- Carries fire water forward from a tee to the flange at the foot of a water monitor.
- Datum: centre of the flange's rear face, which is vertical and has a 64 mm bore. Its four screw heads lie 49 mm or more from the centre.
- The pipe's axis rises 4 degrees toward the rear, so that the line drains forward.
- The tee is a 304 stainless DN65 butt-weld fitting, 76.1 × 3 mm. Its end is square to that axis, 566.6 mm along it.
- A vertical branch tube of 21.3 mm diameter enters from above, 234 mm behind the datum.
- 40 L/s, at up to 12 bar.
- Fire water, sometimes dirty or salty.
- One per robot, 120 robots a year.

The tee already settles the tube: 76.1 × 3 mm in 304 butts against it without a step and welds with the same filler. At 12 bar the wall sees 1.2 × 70.1 / (2 × 3) = 14 MPa, so 3 mm is there for welding and wear. The bore keeps 40 L/s at about 10 m/s.

It is a straight length of stock tube, sawn at both ends. The rear end is square. I cut the front end 4 degrees off square, so that it sits flat on the vertical flange. That puts the slope into one saw cut and leaves the flange a plain plate. The underside comes out about 5 mm longer than the top.

The branch hole is 21.5 mm, 0.1 mm a side over its tube. It is drilled vertically, not square to the pipe, so that the branch can stand upright. The hole alone doesn't hold it there: 0.2 mm of play in a 3 mm wall lets the tube lean nearly 4 degrees. Clamp it plumb, with the flange upright and level, while it is tacked.

CAD program (FreeCAD, mm):

```python
"""Main pipe. The origin is the centre of the flange's rear face; z runs rearward along the pipe's sloping axis, and the pipe's upper side faces -y."""

from math import cos, radians, tan
import FreeCAD as App
import Part
from FreeCAD import Vector

PIPE_D = 76.1
PIPE_WALL = 3
TEE_C = 76
RISER_Y = -253
PEDESTAL = (146, 120, 100)
PORT_Z = 484
FLANGE_T = 12
PIPE_Y = RISER_Y + PEDESTAL[1] / 2 + FLANGE_T
PIPE_SLOPE = 4
TEE_Y = 460
SPRAY_Y = 53

PIPE_L = (TEE_Y - PIPE_Y) / cos(radians(PIPE_SLOPE)) - TEE_C
SPRAY_FOOT = PORT_Z + (SPRAY_Y - PIPE_Y) * tan(radians(PIPE_SLOPE)) + PIPE_D / 2 - 6
PIPE_FRAME = App.Placement(Vector(0, PIPE_Y, PORT_Z), App.Rotation(Vector(1, 0, 0), PIPE_SLOPE - 90))
to_pipe = PIPE_FRAME.inverse().toMatrix()

outside = Part.makeCylinder(PIPE_D / 2, PIPE_L + 5, Vector(0, 0, -5))
bore = Part.makeCylinder(PIPE_D / 2 - PIPE_WALL, PIPE_L + 7, Vector(0, 0, -6))
pipe = outside.cut(bore)

# The front end is cut upright, flush with the flange
front = Part.makeBox(100, 20, 100, Vector(-50, PIPE_Y - 20, PORT_Z - 50))
pipe = pipe.cut(front.transformed(to_pipe))

# The spray hole goes straight down through the upper wall
spray_hole = Part.makeCylinder(21.5 / 2, 16, Vector(0, SPRAY_Y, SPRAY_FOOT + 10 - 16))
result = pipe.cut(spray_hole.transformed(to_pipe))

Part.show(result)
```
